A cable box on the router's base needs a frame round its open end, for a removable cover. Take the middle of the opening as datum.

- The box measures 160 × 100 mm outside, with 3 mm walls. Its middle is 60 mm above the floor of a steel tray, and the frame also holds this end of the box off that floor.
- The cover and its 2 mm rubber gasket measure 170 × 110 mm. Their four M5 screws sit at ±70 and ±38 mm.
- Two cable glands at ±32 mm have lock nuts inside the cover, 46 mm across flats and 5 mm thick.

The joint must keep out dust and splashes (IP54). Cables may tug at the cover with 100 N.

The cover's screws need threads, and the gasket needs a face that stays flat between them. A plate does both: S235, 6 mm thick, laser-cut, and tapped M5 after it is welded to box and tray. Six millimetres gives each screw more than one diameter of thread.

The window is 124 × 80 mm. The gland nuts are 53 mm over their corners, so the pair spans 64 + 53 = 117 mm and passes with 3 mm to spare at each side. Round the window the gasket has a land 15 mm wide above and below, and 23 mm at the sides.

The plate is 170 mm wide and stands 5 mm proud of the box at top and sides, which leaves a ledge for the weld. Its lower edge lies 60 mm below the middle, on the tray, and serves as the box's foot.

The model, in FreeCAD:

```python
"""Terminal flange."""

import FreeCAD as App
import Part
from FreeCAD import Vector

TERMINAL = (160, 100, 140)
TERMINAL_Z = 60
TERMINAL_RIM = 5
TERMINAL_FLANGE_T = 6
TERMINAL_WINDOW = (124, 80)
TERMINAL_SCREWS = [(sx * 70, sy * 38) for sx in (-1, 1) for sy in (-1, 1)]


def drilled(shape, d, depth, places):
    holes = [Part.makeCylinder(d / 2, depth, Vector(x, y, -depth)) for x, y in places]
    return shape.cut(holes)


def rounded_box(length, width, height, corner, radius):
    box = Part.makeBox(length, width, height, corner)
    upright = [e for e in box.Edges if e.BoundBox.ZLength > height / 2]
    return box.makeFillet(radius, upright)


def terminal_plate(t, standing=False, window=False):
    """A plate for the box's end, which lies on z = 0 with the plate below; y points up. If standing, it reaches down to the tray, and holds the box off the tray's floor."""
    w, h = TERMINAL[0] / 2 + TERMINAL_RIM, TERMINAL[1] / 2 + TERMINAL_RIM
    bottom = -TERMINAL_Z if standing else -h
    plate = rounded_box(2 * w, h - bottom, t, Vector(-w, bottom, -t), 3)
    if window:
        ww, wh = TERMINAL_WINDOW
        plate = plate.cut(rounded_box(ww, wh, t, Vector(-ww / 2, -wh / 2, -t), 6))
    return plate


flange = terminal_plate(TERMINAL_FLANGE_T, standing=True, window=True)
flange = drilled(flange, 5, TERMINAL_FLANGE_T, TERMINAL_SCREWS)

result = flange
Part.show(result)
```
